- Closes the right side and the back of a wafer lift's yoke, which holds live 13.56 MHz bias parts. Origin: lift axis, underside of the lower yoke plate.
- Two yoke plates of bare, earthed aluminium, 15 mm thick, at z = 0 to 15 and 170 to 185 mm. Right edge at x = 148, back edge at y = 158, corner radius 3 mm.
- M4 threads in the plates' edges at z = 7.5 and 177.5: one on the right at y = −110, two at the back at x = −70 and 90.
- A fixed front plate, which carries the coolant elbows, ends at x = 147.5 and y = −145. A matching unit closes the left side at x = −110.
- A safety switch inside needs a coded magnet, 10 × 18 × 8 mm, on the cover's inner face at y = 25, z = 28.
- The cover rides with the lift, 90 mm up and down at 40 mm/s. It must come off without opening a coolant line.
- Yearly need: 30.

Two sides have to open together while the coolant lines stay put. One L-shaped sheet does that. It covers the right and the back, carries no hose or cable, and leaves the front plate with its elbows where it is.

It is 2 mm 5052, laser-cut, folded once and anodised, which needs no tooling of its own. The bend's inside radius is 2 mm, so the yoke plates' 3 mm corners fit into it without holding the sheet off.

The legs are 305 and 260 mm long. The right one runs forward to y = −145 and hides the front plate's edge. The back one stops at the matching unit. At 185 mm the sheet is as tall as the yoke and overlaps the edges of both plates, where six 4.5 mm holes meet the threads.

Anodised all over, the cover would have no sure earth: the film would insulate it from the plates, only chance contact at the screws would be left, and RF on the sheet could burn a hand. So a 12 mm circle round each hole is masked on the inner face before anodising, and bare metal bears on the plates. Each circle lies wholly on its plate's 15 mm edge, with 1.5 mm to spare above and below.

The magnet is bonded inside the right leg and leaves with the cover, so taking the cover off always opens the safety switch.

CAD program (CadQuery, mm):

```python
"""Yoke cover. Right side and back; it carries no hose or cable."""

import cadquery as cq

CLEAR = {3: 3.4, 4: 4.5, 5: 5.5, 6: 6.6, 8: 9, 10: 11, 16: 16.5, 20: 20.5, 22: 22.5}
SHEET = 2
YOKE_X, YOKE_Y, YOKE_Z, YOKE_T = (-110, 148), (-143, 158), (630, 815), 15
YOKE_ROWS = (YOKE_Z[0] + YOKE_T / 2, YOKE_Z[1] - YOKE_T / 2)
YOKE_END_SCREWS, YOKE_SIDE_SCREW = (-70, 90), -110

x, front, back = YOKE_X[1] + SHEET, YOKE_Y[0] - SHEET, YOKE_Y[1] + SHEET
height = YOKE_Z[1] - YOKE_Z[0]
rows = [z - YOKE_Z[0] for z in YOKE_ROWS]

cover = (
    cq.Workplane("XY")
    .polyline([
        (x, front),
        (x, back),
        (YOKE_X[0], back),
        (YOKE_X[0], back - SHEET),
        (x - SHEET, back - SHEET),
        (x - SHEET, front),
    ])
    .close()
    .extrude(height)
    .edges(cq.selectors.NearestToPointSelector((x, back, height / 2)))
    .fillet(2 * SHEET)
    .edges(cq.selectors.NearestToPointSelector((x - SHEET, back - SHEET, height / 2)))
    .fillet(SHEET)
)

# Before anodising, mask a 12 mm circle round each hole on the inner face: bare metal there earths the cover
side_holes = (
    cq.Workplane("YZ", origin=(x, 0, 0))
    .pushPoints([(YOKE_SIDE_SCREW, z) for z in rows])
    .circle(CLEAR[4] / 2)
    .extrude(-SHEET)
)
back_holes = (
    cq.Workplane("XZ", origin=(0, back, 0))
    .pushPoints([(u, z) for z in rows for u in YOKE_END_SCREWS])
    .circle(CLEAR[4] / 2)
    .extrude(SHEET)
)

result = cover.cut(side_holes).cut(back_holes)
```
